The nose camera of a quadcopter hangs between two brackets, and this is the upper half of each; 200,000 a year. Zero is the tilt axis, with x outward from the drone's middle. The body's 1 mm floor is 12 mm up; at x = 24.2 it has a 1.6 mm screw hole at y = 0 and two locating holes of the same size at y = ±3. A slot in it, x 19.65 to 22.65 and 6.4 mm long, passes a lead with a 5 × 2.8 mm plug. The camera's hollow 6 mm trunnion ends at x = 19.7, and its hub faces the bracket at x = 18. On one side of the drone the leads come out there. On the other, the bracket must keep a servo's horn from turning: a bar 10 mm long in y, 2.4 high and 1.2 thick, from x = 20.1, loaded with 15 N mm. A lower half closes the bracket at axis height; it has two ribs that bear on the horn from below, 4.3 mm each side of the axis. One shape should serve both sides.

Both sides get the same piece, turned half round, so it has the lead's slot and the horn's seat at once. That saves a mould.

It is half a drum of 9.3 mm radius with a neck up to the body, moulded in ABS with 1.15 mm walls. Splitting the drum at the axis leaves a half-round 6.2 mm bearing, so the camera is laid in from below and the mould needs no slide.

Two ribs bear on the horn from above, 4.3 mm each side of the axis. Whichever way the servo pushes, one of them works together with the lower half's rib under the horn's other arm, 8.6 mm away, where 15 N mm comes to under 2 N a rib. The drum is hollow beyond the trunnion, so the leads turn up through the neck to the slot.

One 3 mm boss, run into the outer wall, takes the screw from the body above and the lower half's screw from below. Two 1.4 mm pegs in the floor's locating holes stop the bracket from turning on its single screw.

The model, in FreeCAD:

```python
"""Cheek top."""

import math

import FreeCAD as App
import Part
from FreeCAD import Vector

WALL = 1.0
STOUT = 1.15
PILOT = 1.1
BOSS = 3.2
GRIP = 4.6
PEG = 1.4
FLOOR = 32.5
TILT_Z = 20.5
CHEEK_IN, CHEEK_OUT, CHEEK_RADIUS, CHEEK_CHAMFER, CHEEK_NECK = 18.2, 27, 9.3, 1.7, 4.8
CHEEK_SCREW, CHEEK_PEG, CHEEK_SLOT = 24.2, 3, (19.65, -3.2, 22.65, 3.2)  # the slot passes a four-way JST SH plug, 5 x 2.8
TRUNNION = 6
HORN = (20.1, -5, 21.3, 5, -1.2, 1.2)


def lean(height, draft):
    return abs(height) * math.tan(math.radians(draft))


def inset(points, depth):
    """An outline moved inward."""
    (x0, y0), _, (x1, y1), _ = points
    return rect(x0 + depth, y0 + depth, x1 - depth, y1 - depth)


def rect(x0, y0, x1, y1):
    return [(x0, y0), (x1, y0), (x1, y1), (x0, y1)]


def stack(*levels):
    """A solid with flat facets through (outline, height) levels."""
    wires = [Part.makePolygon([Vector(x, y, z) for x, y in points + points[:1]]) for points, z in levels]
    return Part.makeLoft(wires, True, True)


def prism(points, root, tip, draft):
    """An outline at height root, drawn to height tip with draft."""
    return stack((points, root), (inset(points, lean(tip - root, draft)), tip))


def block(x0, y0, x1, y1, root, tip, draft=0.75):
    return prism(rect(x0, y0, x1, y1), root, tip, draft)


def post(x, y, diameter, root, tip, draft=0.75):
    """A boss or core pin that has its diameter at the tip and grows toward the root."""
    base = Vector(x, y, min(root, tip))
    height = abs(tip - root)
    if not draft:
        return Part.makeCylinder(diameter / 2, height, base)
    wide, narrow = diameter / 2 + lean(height, draft), diameter / 2
    if root < tip:
        return Part.makeCone(wide, narrow, height, base)
    return Part.makeCone(narrow, wide, height, base)


def drum(radius, x0, x1, bevel, depth):
    """A drum on the tilt axis whose ends have draft both ways from the level split."""
    radius, x0, x1 = radius - depth, x0 + depth, x1 - depth
    bevel -= 0.58 * depth
    profile = [(x0 - 1, 0), (x0 - 1, radius), (x1 - bevel, radius), (x1 + 0.3, radius - bevel - 0.3), (x1 + 0.3, 0)]
    face = Part.Face(Part.makePolygon([Vector(x, r, 0) for x, r in profile + profile[:1]]))
    barrel = face.revolve(Vector(0, 0, 0), Vector(1, 0, 0), 360)
    plan = rect(x0, -20, x1, 20)
    return barrel.common(stack((inset(plan, lean(12, 1)), -12), (plan, 0), (inset(plan, lean(12, 1)), 12)))


def cheek_skin(depth):
    neck = block(CHEEK_IN + 0.25 + depth, -CHEEK_NECK + depth, CHEEK_OUT - 0.7 - depth, CHEEK_NECK - depth, 4, FLOOR - TILT_Z - depth, 1)
    return [drum(CHEEK_RADIUS, CHEEK_IN, CHEEK_OUT, CHEEK_CHAMFER, depth), neck]


def horn_ribs():
    """Two ribs that bear on the arms of the servo's horn."""
    barrel = cheek_skin(WALL / 2)[0]
    return [block(CHEEK_IN + 0.6, y - 0.7, HORN[2] + 0.3, y + 0.7, 8.2, HORN[5] + 0.02).common(barrel) for y in (-4.3, 4.3)]


def cheek_bore():
    bore = Part.makeCylinder((TRUNNION + 0.2) / 2, STOUT + 1.3)
    bore.Placement = App.Placement(Vector(CHEEK_IN - 1, 0, 0), App.Rotation(Vector(0, 1, 0), 90))
    return bore


def cheek_lug(diameter, root):
    """The screws' boss, run into the outer wall."""
    lug = post(CHEEK_SCREW, 0, diameter, root, 0, 0.6).fuse(
        block(CHEEK_SCREW, 0.1 - diameter / 2, CHEEK_OUT, diameter / 2 - 0.1, root, 0, 0.6)
    ).removeSplitter()
    barrel, neck = cheek_skin(WALL / 2)
    return lug.common(barrel.fuse(neck))


def cheek_pilot():
    return post(CHEEK_SCREW, 0, PILOT, FLOOR - TILT_Z + 1, FLOOR - TILT_Z - GRIP, 0)


top = FLOOR - TILT_Z

barrel, neck = cheek_skin(0)
cheek = barrel.fuse(neck).removeSplitter()
for core in cheek_skin(STOUT):
    cheek = cheek.cut(core)
cheek = cheek.common(Part.makeBox(40, 40, 20, Vector(0, -20, 0)))

pegs = [post(CHEEK_SCREW, y, PEG, top - 0.5, top + WALL) for y in (CHEEK_PEG, -CHEEK_PEG)]
for piece in [*horn_ribs(), cheek_lug(BOSS - 0.2, top), *pegs]:
    cheek = cheek.fuse(piece)
cheek = cheek.removeSplitter()

for tool in [cheek_bore(), cheek_pilot(), post(CHEEK_SCREW, 0, PILOT, -1, GRIP, 0), block(*CHEEK_SLOT, top + 1, top - STOUT - 0.2)]:
    cheek = cheek.cut(tool)

result = cheek.removeSplitter()
Part.show(result)
```
